Needed: the second of three compound gears in a servo train, 100,000 a year. Measure from its lower face on its own axis. The fixed 1.2 mm pin on which it turns comes out of a bridge that stands right under the gear: a cone 5.3 mm across at Z 0.23 and 2.5 mm at its top, Z 3.03. Its mates turn on one parallel line, 6.75 mm away. There, a ten-tooth pinion (module 0.3, shift 0.45, tip 3.8 mm) drives it up to Z 1.68 and is to be slowed 3.4 times. The wheel below that pinion ends at Z -0.45. Higher on the same line are a 6.4 mm wide pinion from Z 1.75, to be cleared, and a 24-tooth wheel (module 0.4, shift 0.05, tip 10.4 mm) from Z 5.7 to 8.4, to be driven 2.67 times slower. The roof's boss is at Z 8.47. Stall torque here is 0.052 N m.

The bridge takes the place where a hub would normally be, so the gear is cupped over it. The cup is 6 mm wide at the bottom and narrows to 3.1 mm at Z 3.1, where the gear rests on the bridge's top. Above that, after a 0.3 mm lead-in, 5 mm of 1.23 mm bore guide it on the pin.

The wheel has 34 teeth of module 0.3 and a 1.3 mm face. A conical hub joins it to the nine-tooth pinion at the top. The cone starts at 3.35 mm radius and leans inward, which clears the neighbouring pinion by about 0.3 mm. The hub ends 0.45 mm under the wheel that is to be driven, and the pinion fills the remaining 3.15 mm.

Unfilled acetal suits the greased pin, and moulding makes cup, hub and both sets of teeth in one shot. Three gates are under the wheel, sunk in dimples 0.25 mm deep, so that their marks cannot touch the wheel that turns 0.45 mm below.

The part in build123d (millimetres):

```python
"""Second gear. On the end pin: a wheel cupped over the bridge, a tall hub and a pinion"""

import math
from collections import namedtuple
from build123d import *

Gear = namedtuple("Gear", "module teeth shift tip_d")
WHEEL_2 = Gear(0.3, 34, 0.09, 10.8)
PINION_2 = Gear(0.4, 9, 0.35, 4.6)
PRESSURE_ANGLE, BACKLASH = 20, 0.03
PIN_D = 1.2
GEAR_BORE = PIN_D + 0.03
LEAD_IN = 0.3
END_PLAY = 0.07
PASSING = 0.45
PIN_BOSS_TOP = 17.7
BRIDGE_BOSS_D = 2.5
GEAR_1_FACE, GEAR_2_FACE, GEAR_3_FACE, OUTPUT_FACE = 0.85, 1.3, 2.7, 3.5
GEAR_1_Z = PIN_BOSS_TOP + END_PLAY
GEAR_2_Z = GEAR_1_Z + GEAR_1_FACE + PASSING
GEAR_3_Z = OUTPUT_Z = GEAR_2_Z + GEAR_2_FACE + PASSING
WHEEL_3_Z = OUTPUT_Z + OUTPUT_FACE + PASSING
TRAIN_TOP = WHEEL_3_Z + GEAR_3_FACE
GEAR_2_CUP_R, GEAR_2_GATE = 3.35, (4, 1.3, 0.25)  # the gates' ring, and the width and depth of their dimples
BRIDGE_D = 5.3
BRIDGE_TOP = 22.1
BASE = (Align.CENTER, Align.CENTER, Align.MIN)


def level(z):
    return Plane.XY.offset(z)


def side_view(points):
    """A closed outline in X and Z."""
    with BuildSketch(Plane.XZ) as outline:
        Polygon(*points, align=None)
    return outline.sketch


def turned(points, x=0):
    """A half section in radius and Z, to be revolved about the upright at x."""
    return side_view([(x + r, z) for r, z in points])


def polar(r, angle):
    return r * math.cos(angle), r * math.sin(angle)


def teeth(gear, z, gap_first=False, thinning=BACKLASH / 2):
    """Involute spur teeth with round roots at height z; a tooth points along X, or a gap."""
    m, n, pressure = gear.module, gear.teeth, math.radians(PRESSURE_ANGLE)
    base, tip, root = m * n / 2 * math.cos(pressure), gear.tip_d / 2, m * (n / 2 - 1.25 + gear.shift)
    foot = root + 0.25 * m
    start = max(base, foot)

    def half(r):
        roll = math.acos(min(base / r, 1))
        thickness = math.pi / 2 + 2 * gear.shift * math.tan(pressure) - thinning / m
        return thickness / n + math.tan(pressure) - pressure - math.tan(roll) + roll

    pitch, flank = 2 * math.pi / n, (start, (start + tip) / 2, tip)
    with BuildSketch(level(z)) as outline:
        with BuildLine():
            for k in range(n):
                middle = (k + gap_first / 2) * pitch
                for side in (-1, 1):
                    ThreePointArc(*[polar(r, middle + side * half(r)) for r in flank])
                    if start > foot:
                        Line(*[polar(r, middle + side * half(start)) for r in (foot, start)])
                Line(*[polar(tip, middle + side * half(tip)) for side in (-1, 1)])
                ThreePointArc(polar(foot, middle + half(start)), polar(root, middle + pitch / 2), polar(foot, middle + pitch - half(start)))
        make_face()
    return outline.sketch


def socket_hole(d, mouth, floor, x=0, lead_in=LEAD_IN):
    """The half section of a blind hole with a lead-in at its mouth."""
    return turned([(0, mouth), (d / 2 + lead_in, mouth), (d / 2, mouth + math.copysign(lead_in, floor - mouth)), (d / 2, floor), (0, floor)], x)


seat, hub_top, top = BRIDGE_TOP + END_PLAY - GEAR_2_Z, WHEEL_3_Z - PASSING - GEAR_2_Z, TRAIN_TOP - GEAR_2_Z
hub_r, (ring_r, dimple_d, dimple_depth) = PINION_2.tip_d / 2 + 0.1, GEAR_2_GATE
with BuildPart() as gear:
    extrude(teeth(WHEEL_2, 0, gap_first=True), GEAR_2_FACE)
    revolve(turned([(0, GEAR_2_FACE), (GEAR_2_CUP_R, GEAR_2_FACE), (hub_r + 0.1, seat + 1.1), (hub_r, hub_top), (0, hub_top)]), Axis.Z)
    extrude(teeth(PINION_2, hub_top), top - hub_top)
    revolve(turned([(0, 0), (BRIDGE_D / 2 + 0.35, 0), (BRIDGE_BOSS_D / 2 + 0.3, seat), (0, seat)]), Axis.Z, mode=Mode.SUBTRACT)
    revolve(socket_hole(GEAR_BORE, seat, top), Axis.Z, mode=Mode.SUBTRACT)
    # Dimples keep the gate marks off the first wheel
    with PolarLocations(ring_r, 3):
        Cone(dimple_d / 2, dimple_d / 2 - 0.1, dimple_depth, align=BASE, mode=Mode.SUBTRACT)

result = gear.part
```
